A safety laser scanner of 1.2 kg has to hang at the corner of an indoor robot so that its scan plane can be tilted about 2 degrees up or down during set-up and then locked. Taking the scanner's vertical axis and the floor as datum, its body is 102 mm wide with a flat back 55 mm behind the axis, and each side has M5 threads 43 and 14 mm behind the axis, 230 mm up. The frame offers an upright face 60.5 mm behind the axis, with four M5 screws from its far side at -17 and +5 mm across, 225 and 252 mm up; everything below 213 mm must stay open for the beam. Two go on each robot, 2,000 a year.

The threads are in the scanner's sides and the support is behind it, so the natural shape is a U. I laser cut and fold it from 3 mm mild steel and powder coat it. For 12 N of scanner that is stiff rather than strong, which is what a scan plane needs.

The U is 102.5 mm wide inside. The scanner slides in with 0.5 mm of play, and the side screws draw the arms shut on it. Behind the scanner 3.5 mm stays free for the tilt.

On each arm the rear hole is a close 5.2 mm and acts as the pivot. The front one, 29 mm away, is an upright slot of 7 x 5.5 mm. An M5 screw can move 1 mm each way in it, and 1/29 is 2 degrees. The plane gets all of that both ways, because the back of the U stands 61.5 mm behind the axis. At 60.5 mm the scanner's back would meet the upper clinch nuts at about 1 degree upward, half of the target: the nuts stand 2 mm proud and would leave 0.5 mm, where 2 degrees take 0.9 mm at their upper edge, 26 mm above the pivot. Now they leave 1.5 mm. The frame's face has to follow, so I ask the frame's designer to set it 1 mm further back, at 61.5 mm; otherwise the scanner would sit 1 mm too far forward.

Four M5 clinch nuts in the back take the frame's screws, since the scanner hides that face. The lower edge is at 215 mm, above the beam's opening.

The part in build123d (millimetres):

```python
"""Scanner bracket."""

from build123d import *

SCANNER_W = 102
SCANNER_BACK = 55
PLATE = 3
CLINCH = {3: 4.2, 4: 5.4, 5: 6.4, 6: 8.7}  # holes for self-clinching nuts
SCANNER_SCREWS, SCANNER_SCREW_Z, BRACKET_Z, PIVOT_HOLE = (-43, -14), 230, (215, 262), 5.2
BRACKET_Y = SCANNER_W / 2 + 0.25 + PLATE  # the scanner slides in with 0.5 of play, which its screws draw shut
MOUNT_X = -SCANNER_BACK - 3.5 - PLATE  # the clinch nuts stand 2 proud, and 2 degrees of upward tilt take 0.9 more
MOUNT_SCREWS = ((-17, 5), (225, 252))
X, Y, Z = Vector(1, 0, 0), Vector(0, 1, 0), Vector(0, 0, 1)
CUT = Mode.SUBTRACT
FREE = {3: 3.4, 4: 4.5, 5: 5.5, 6: 6.6, 8: 9, 10: 11, 12: 13.5}  # clearance holes, ISO 273


def pins(d, starts, way, length, mode=Mode.ADD):
    """Cylinders that run one way from their starts."""
    add([Solid.make_cylinder(d / 2, length, Plane(start, z_dir=way)) for start in starts], mode=mode)


def holes(d, starts, way, depth):
    pins(d, starts, way, depth, CUT)


def span(size, middle=0):
    return (middle - size / 2, middle + size / 2)


def grid(xs, ys, zs):
    listed = lambda v: v if isinstance(v, (tuple, list, range)) else (v,)
    return [(x, y, z) for x in listed(xs) for y in listed(ys) for z in listed(zs)]


def outline(corners, plane=Plane.XY):
    """A sketch through corners (u, v) or (u, v, radius)."""
    area = sum(a[0] * b[1] - b[0] * a[1] for a, b in zip(corners, [*corners[1:], corners[0]]))
    corners = corners if area > 0 else corners[::-1]
    with BuildSketch(plane) as sketch:
        Polygon(*[c[:2] for c in corners], align=None)
        for u, v, r in [c for c in corners if len(c) > 2 and c[2]]:
            fillet(sketch.vertices().sort_by_distance((u, v, 0))[0], r)
    return sketch.sketch


def prism(corners, along, limits, mode=Mode.ADD):
    """An outline extruded between limits; its corners are (y, z) along X, (x, z) along Y and (x, y) along Z."""
    low, high = sorted(limits)
    plane = Plane.YZ.offset(low) if along == X else Plane.XZ.offset(-low) if along == Y else Plane.XY.offset(low)
    extrude(outline(corners, plane), high - low, dir=along, mode=mode)


def folded(line, t, along, limits, r=None):
    """Folded sheet: one face follows the line, the metal lies to its left, and each bend has the inner radius r."""
    r, points = r or t, [Vector(p) for p in line]
    ways = [(b - a).normalized() for a, b in zip(points, points[1:])]
    near, far = [], []
    for p, before, after in zip(points, [ways[0], *ways], [*ways, ways[-1]]):
        turn, q = before.cross(after).Z, p + Z.cross(before + after) * (t / (1 + before.dot(after)))
        radii = (0, 0) if abs(turn) < 1e-6 else (r + t, r) if turn > 0 else (r, r + t)
        near.append((p.X, p.Y, radii[0]))
        far.append((q.X, q.Y, radii[1]))
    prism(near + far[::-1], along, limits)


half, high = BRACKET_Y, BRACKET_Z[1]
with BuildPart() as bracket:
    folded([(-3, half), (MOUNT_X, half), (MOUNT_X, -half), (-3, -half)], PLATE, Z, BRACKET_Z)
    prism([(-48, high), (-3, 242), (0, 242), (0, high)], Y, span(2 * half), CUT)
    holes(CLINCH[5], grid(MOUNT_X, *MOUNT_SCREWS), X, PLATE)
    holes(PIVOT_HOLE, grid(SCANNER_SCREWS[0], -half, SCANNER_SCREW_Z), Y, 2 * half)
    with BuildSketch(Plane.XZ), Locations((SCANNER_SCREWS[1], SCANNER_SCREW_Z)):
        SlotOverall(7, FREE[5], rotation=90)
    extrude(amount=half, both=True, mode=CUT)

result = bracket.part
```
